- Job: one of two parallel shafts that guide a gripper jaw through the gripper's body.
- Held in an aluminium jaw, in a 9.46 mm socket 12.5 mm deep, with an M5 screw that reaches 7.7 mm into the shaft's end.
- Measured from the socket's mouth, jaw closed: bronze bushes of 9.525 mm bore lie at 4.0 to 11.9 mm and 46.9 to 54.8 mm, and a rubber wiper ends at 57.3 mm.
- Beyond them it enters a free hole in the opposite jaw, whose outer face, at 77.2 mm, takes a finger.
- It slides 12.7 mm back toward its own jaw's side at 64 mm/s.
- Load: 15.2 N m of bending from a long finger.
- Surroundings: fine dust, coolant mist.
- Yearly need: 1,200.

Bending decides the strength: 15.2 N m on a 9.485 mm shaft gives 181 MPa, about half the yield of 420 stainless even where it is soft. That steel also withstands the mist and takes a hard skin against dust in the bushes. Both ends are turned, the running length is induction hardened, and the shaft is ground centreless.

The ground size leaves 0.04 mm of play in the bushes and 0.025 mm of interference in the socket, so one diameter serves both fits. A 20° lead-in, 0.5 mm long, starts the press.

The length must keep the free end in the wiper after 12.7 mm of travel, so at least 70 mm must stand out of the jaw, and no more than 77.2 mm may. I take 76.5 mm, 89 mm overall. The M5 thread is 9 mm deep, and its drilling ends inside the socket, which leaves the bent section solid.

CAD program (FreeCAD, mm):

```python
"""Plain shaft."""

import math
import FreeCAD as App
import Part
from FreeCAD import Vector

DRILL_POINT = 118
PITCH = {3: 0.5, 4: 0.7, 5: 0.8}  # ISO metric coarse
THREAD_MOUTH = 0.15  # countersink beyond the major diameter
BUSH_BORE = 9.525  # 3/8 x 7/16 x 5/16 inch sintered bush
SHAFT_D = BUSH_BORE - 0.04  # running fit, ground; the play also takes up the spread that their press fit gives a jaw's two shafts
SHAFT_L = 89
SHAFT_END_CHAMFER = 0.5
PRESS_LEAD, PRESS_SLOPE = 0.5, math.tan(math.radians(20))  # leads the fixed end into its socket
SHAFT_THREAD, SHAFT_THREAD_DEPTH = 5, 9


def core(d):
    """Tap drill of a metric thread."""
    return round(d - PITCH[d], 2)


def drilled_depth(d, depth):
    """Full-diameter depth of the tap drill under a thread."""
    return depth + 1.6 * PITCH[d]


def point(d):
    """Length of a drill's point."""
    return d / 2 / math.tan(math.radians(DRILL_POINT / 2))


def turned(*corners):
    """A solid of revolution about z through (diameter, z) corners."""
    points = [Vector(d / 2, 0, z) for d, z in corners]
    profile = Part.Face(Part.makePolygon(points + points[:1]))
    return profile.revolve(Vector(0, 0, 0), Vector(0, 0, 1), 360)


def tapped(d, depth):
    end = drilled_depth(d, depth)
    return turned((0, 0), (d + 2 * THREAD_MOUTH, 0), (d, -THREAD_MOUTH), (d, -depth), (core(d), -depth), (core(d), -end), (0, -end - point(core(d))))


def shaft_end_corners():
    """Outline of a shaft's fixed end, from where its lead-in leaves the shaft's diameter."""
    nose = SHAFT_D - 2 * PRESS_LEAD * PRESS_SLOPE
    return [(SHAFT_D, SHAFT_L - PRESS_LEAD), (nose, SHAFT_L), (0, SHAFT_L)]


def shaft_blank():
    """The free end lies on z = 0; the other end is pressed and screwed into its jaw."""
    shaft = turned((0, 0), (SHAFT_D - 2 * SHAFT_END_CHAMFER, 0), (SHAFT_D, SHAFT_END_CHAMFER), *shaft_end_corners())
    thread = tapped(SHAFT_THREAD, SHAFT_THREAD_DEPTH).translated(Vector(0, 0, SHAFT_L))
    return shaft.cut(thread)


result = shaft_blank()
Part.show(result)
```
